The front "head" of a driverless carrier, a sheet assembly with lamps and a plastic face, needs two supports that return it to the same place after service.

- Datum: the head's underside at the centre line of one support; y forward, z up, mm.
- A 25 mm square steel post, part of the welded chassis, has its front face at y 0.
- The head's 1.5 mm floor rests at z 0. It has a hole for a 6 mm dowel at y 31.5 and one for an M5 screw at y 51.5, both used from above.
- The wall of the scanner slot stands below the head at y 73.
- Load: a hand leaning on the head, 100 N down at the screw.
- Indoor use. Two per carrier, 600 a year.

An angle does the job: one leg welded to the post, the other a shelf under the head. I cut it from 3.42 mm S235, 20 mm wide so that it stays within the post's face, and fold it once.

The shelf reaches 61.5 mm forward. That leaves 10 mm beyond the screw's centre and about 12 mm to the slot wall. With 100 N at the screw, the lever to the upright leg is 48 mm. The stress there is 4,800 / (20 × 3.42² / 6) = 123 MPa, about half the yield. The upright leg is 26 mm high, for weld length.

The dowel hole is 0.02 mm under size, so the dowel presses in and stays when the head comes off. The M5 thread is cut in the sheet and has four turns, enough for a screw that only holds the head down. Both holes are finished after the chassis is welded, so weld distortion doesn't move the head.

The part in build123d (millimetres):

```python
"""Head bracket. Welded to the front of a post, it carries the head on a dowel and a screw.

Here y runs to the rear from the carrier's middle, and the post's front face lies at y -186.52; z = 0 is the head's underside.
"""

from build123d import *

SIDES = (1, -1)
FRAME = 3.04
TRAY = 3.42
HEAD_BRACKET_W, HEAD_BRACKET_H, HEAD_SCREW_Y, HEAD_DOWEL_Y = 20, 26, -238, -218
STIFFENERS_Y = (112, -82)
MEMBER_Y = 28
POST = 25
PIVOT_Y = -188
DOWEL_D = 6


def folded(points, t, plane=Plane.XY):
    """The section of a bent sheet: one face runs through the points, the metal lies on their left, and each inside radius is t."""
    near = [Vector(p) for p in points]
    ways = [(b - a).normalized() for a, b in zip(near, near[1:])]
    lefts = [Vector(-w.Y, w.X) for w in ways]
    far = [p + (u + v) * (t / (1 + u.dot(v))) for p, u, v in zip(near, lefts[:1] + lefts, lefts + lefts[-1:])]
    with BuildSketch(plane) as sketch:
        with BuildLine():
            Polyline(*near, *far[::-1], close=True)
        make_face()
        for k in range(1, len(near) - 1):
            inner, outer = (far[k], near[k]) if ways[k - 1].cross(ways[k]).Z > 0 else (near[k], far[k])
            fillet(sketch.vertices().sort_by_distance(outer)[0], 2 * t)
            fillet(sketch.vertices().sort_by_distance(inner)[0], t)
    return sketch.sketch


MEMBERS_Y = [PIVOT_Y + j * MEMBER_Y for j in SIDES]
MID_POSTS_Y = [STIFFENERS_Y[1] + (FRAME + POST) / 2, MEMBERS_Y[0] - (FRAME + POST) / 2]

post_y = MID_POSTS_Y[1] - POST / 2
with BuildPart() as bracket:
    extrude(folded([(post_y, -HEAD_BRACKET_H), (post_y, 0), (HEAD_SCREW_Y - HEAD_BRACKET_W / 2, 0)], TRAY, Plane.YZ), amount=HEAD_BRACKET_W / 2, both=True)
    for y, diameter in ((HEAD_SCREW_Y, 5), (HEAD_DOWEL_Y, DOWEL_D - 0.02)):
        with Locations((0, y)):
            Hole(diameter / 2)

result = bracket.part
```
